- Function: hold a magnet ring on a robot joint's output tube, so that its angle is read directly. It turns at up to 30 rpm.
- The tube has a shoulder at z = 0. Above that it is 12.67 mm across, with flats 6.1 mm from the axis at 0° and 90°, from z = 4 up.
- Ring: 17 × 29 × 1.5 mm, bonded, top at z = 2.8 within 0.02 mm. The reading chip is 0.3 mm above it.
- A faster hub surrounds it: 30 mm bore, floor at z = −0.5.
- An encoder board lies at z 4 to 5, with a 17 mm hole; another board starts at z = 8.
- A key can reach in from the side above z = 4 before the boards go on.
- It must come off and return to the same angle. 1,500 a year.

The 0.3 mm reading gap rules the design. Ring seat and bore are turned in one chucking, and the face on the tube's shoulder is held to 0.02 mm. Brass C360 needs no coating that would shift those faces, and it takes clean small threads.

- The base is 29 mm across and 1.3 mm thick, which puts the ring's top at z = 2.8. It turns 0.5 mm clear of the faster hub, at the side and below.
- A 16.95 mm step centres the ring, with 0.05 mm for glue.
- The sleeve narrows to 16 mm to pass the board's 17 mm hole, and ends at z = 7.5, under the second board.
- Two M2 set screws sit at z = 5.7, where the key can reach them. They are 90° apart and press on the tube's flats, so the hub takes up its play the same way each time and returns to its angle.

The model, in CadQuery:

```python
"""Output encoder hub."""

import math
import cadquery as cq

RING_Z, RING_H, FLEX_T = 4, 14, 2.5
HOUSING_H = 25.5
MIDDLE_H = 14
FLEX_Z = RING_Z + RING_H
HOUSING_Z = FLEX_Z + FLEX_T
MIDDLE_Z = HOUSING_Z + HOUSING_H
COVER_Z = MIDDLE_Z + MIDDLE_H
EDGE = 0.3
BREAK = 0.15
GLUE_PLAY = 0.05
REGISTER_H = 1
OUTPUT_HUB_SEAT = 12.7
OUTPUT_HUB_Z = 57
MAGNET_RING_T = 1.5
OUTPUT_RING = (17, 29)
OUTPUT_HUB_H, OUTPUT_SLEEVE, SET_SCREW_Z, SET_SCREW_ANGLES = 7.5, 16, 5.7, (0, 90)
ENCODER_Z = COVER_Z + REGISTER_H
OUTPUT_READER = (5, 5, 0.9)
OUTPUT_GAP = 0.3  # from the ring's top to the reading chip: the ring's narrow poles want it close
OUTPUT_RING_Z = ENCODER_Z - OUTPUT_READER[2] - OUTPUT_GAP - MAGNET_RING_T


def chamfered(corners):
    """A closed half section of (diameter, z) or (diameter, z, chamfer), with its chamfers cut."""
    points = []
    for before, (d, z, *size), after in zip(corners[-1:] + corners, corners, corners[1:] + corners[:1]):
        for other in (before, after) if size else ():
            share = size[0] / math.hypot((other[0] - d) / 2, other[1] - z)
            points.append((d + (other[0] - d) * share, z + (other[1] - z) * share))
        if not size:
            points.append((d, z))
    return points


def half_section(corners):
    return cq.Workplane("XZ").polyline([(d / 2, z) for d, z in chamfered(corners)]).close()


OUTPUT_RING_SEAT = OUTPUT_RING_Z - OUTPUT_HUB_Z
OUTPUT_HUB = [(OUTPUT_HUB_SEAT, 0, BREAK), (OUTPUT_RING[1], 0, BREAK), (OUTPUT_RING[1], OUTPUT_RING_SEAT, BREAK), (OUTPUT_RING[0] - GLUE_PLAY, OUTPUT_RING_SEAT),
              (OUTPUT_RING[0] - GLUE_PLAY, OUTPUT_RING_SEAT + MAGNET_RING_T, BREAK), (OUTPUT_SLEEVE, OUTPUT_RING_SEAT + MAGNET_RING_T), (OUTPUT_SLEEVE, OUTPUT_HUB_H, EDGE),
              (OUTPUT_HUB_SEAT, OUTPUT_HUB_H, BREAK)]

hub = half_section(OUTPUT_HUB).revolve(360, (0, 0, 0), (0, 1, 0))
set_screw = cq.Workplane("YZ", origin=(0, 0, SET_SCREW_Z)).circle(2 / 2).extrude(OUTPUT_SLEEVE)
for a in SET_SCREW_ANGLES:
    hub = hub.cut(set_screw.rotate((0, 0, 0), (0, 0, 1), a))

result = hub
```
